Please design the worm wheel for a window robot's track drive; there are two in each, so 100,000 a year.

Datum: the wheel's own axis and mid-plane.

- Worm: brass, single start, right hand, module 0.5, pitch diameter 6 mm. Its axis lies in the mid-plane, at right angles to ours and 18 mm away. The ratio is 60:1.
- The wheel drives a brass pinion on the same axis. The pinion has a knurled spigot, 5.8 mm across, from a shoulder at +2.0 to −2.5 mm.
- Another gear's face lies at +2.8 mm. Wheel and pinion float 0.15 mm each way.

The torque is 0.16 N m running at 100 rpm and 0.39 N m at the peak, both ways. The drive must run smoothly, so the teeth have to be true to the pinion's bore. It lives in PTFE grease.

Sixty teeth of module 0.5 give a 30 mm pitch circle, which with the worm's 6 mm makes the 18 mm centres. The peak tooth load is 0.39 / 0.015 = 26 N, light enough for acetal, which slides well on brass.

A moulded tooth would carry every error of shrinkage and of the insert's seat. So a plain blank is moulded straight on to the knurled spigot, and the teeth are hobbed afterwards from the pinion's bore.

The teeth lean by the worm's lead angle, atan(0.5/6) = 4.8°, right hand. They are cut straight across, not hollowed round the worm, so the wheel may float sideways without binding. Contact is smaller for it, which this load allows.

The face is 4 mm wide and sits against the pinion's shoulder, 0.8 mm from the next gear. A 1.8 mm recess on the far side leaves a 2.2 mm web between a 10.2 mm hub and a 2 mm rim.

CAD program (FreeCAD, mm):

```python
"""Worm wheel. Its teeth lean by the worm's lead angle, right hand. Its axis is Z, and its mid-plane lies at z = -24.5 (CASE_Z), not at 0."""

import math
import FreeCAD as App
import Part
from FreeCAD import Vector

WORM_M, WORM_WHEEL_TEETH, WORM_PITCH_D, WORM_BACKLASH = 0.5, 60, 6, 0.04
CASE_Z = -24.5
WORM_WHEEL_W = 4
PINION_SPIGOT = 5.8


def polar(radius, angle):
    return Vector(radius * math.cos(math.radians(angle)), radius * math.sin(math.radians(angle)), 0)


def gear_outline(module, teeth, shift=0.0, backlash=0.1, first=0.0):
    """Involute teeth of 20 degrees with round roots; the first tooth's middle lies at the angle given."""
    pressure, pitch = math.radians(20), module * teeth / 2
    base, tip, root = pitch * math.cos(pressure), pitch + module * (1 + shift), pitch - module * (1.25 - shift)
    involute = lambda a: math.tan(a) - a
    thick = module * (math.pi / 2 + 2 * shift * math.tan(pressure)) - backlash
    half = lambda r: math.degrees(thick / (2 * pitch) + involute(pressure) - involute(math.acos(min(base / r, 1))))
    foot = root + 0.25 * module
    radii, step, edges = (foot, (foot + tip) / 2, tip), 360 / teeth, []
    for k in range(teeth):
        middle = first + k * step
        up, down = [polar(r, middle - half(r)) for r in radii], [polar(r, middle + half(r)) for r in radii[::-1]]
        curves = [Part.Arc(*up), Part.LineSegment(up[-1], down[0]), Part.Arc(*down),
                  Part.Arc(down[-1], polar(root, middle + step / 2), polar(foot, middle + step - half(foot)))]
        edges += [curve.toShape() for curve in curves]
    return Part.Wire(edges)


def twisted_extrusion(outline, height, twist):
    """A solid from an outline at z = 0, turned evenly about Z by twist degrees over its height."""
    spine = Part.makePolygon([Vector(0, 0, 0), Vector(0, 0, height)])
    helix = Part.makeHelix(360 / twist * height, height, 1)
    pipe = Part.BRepOffsetAPI.MakePipeShell(spine)
    pipe.setAuxiliarySpine(Part.Wire(helix.Edges), True, 0)
    pipe.add(outline)
    pipe.build()
    pipe.makeSolid()
    return pipe.shape()


def worm_wheel_on(rim):
    """The worm wheel's web and hub within a rim."""
    bottom = Vector(0, 0, CASE_Z - WORM_WHEEL_W / 2)
    recess = Part.makeCylinder(12.4, 1.8, bottom).cut(Part.makeCylinder(PINION_SPIGOT / 2 + 2.2, 1.8, bottom))
    bore = Part.makeCylinder(PINION_SPIGOT / 2, WORM_WHEEL_W, bottom)
    return rim.cut(recess).cut(bore)


bottom, twist = CASE_Z - WORM_WHEEL_W / 2, math.degrees(2 * WORM_WHEEL_W / (WORM_PITCH_D * WORM_WHEEL_TEETH))
teeth = gear_outline(WORM_M, WORM_WHEEL_TEETH, 0, WORM_BACKLASH, 180 / WORM_WHEEL_TEETH - twist / 2)

result = worm_wheel_on(twisted_extrusion(teeth, WORM_WHEEL_W, twist).translated(Vector(0, 0, bottom)))
Part.show(result)
```
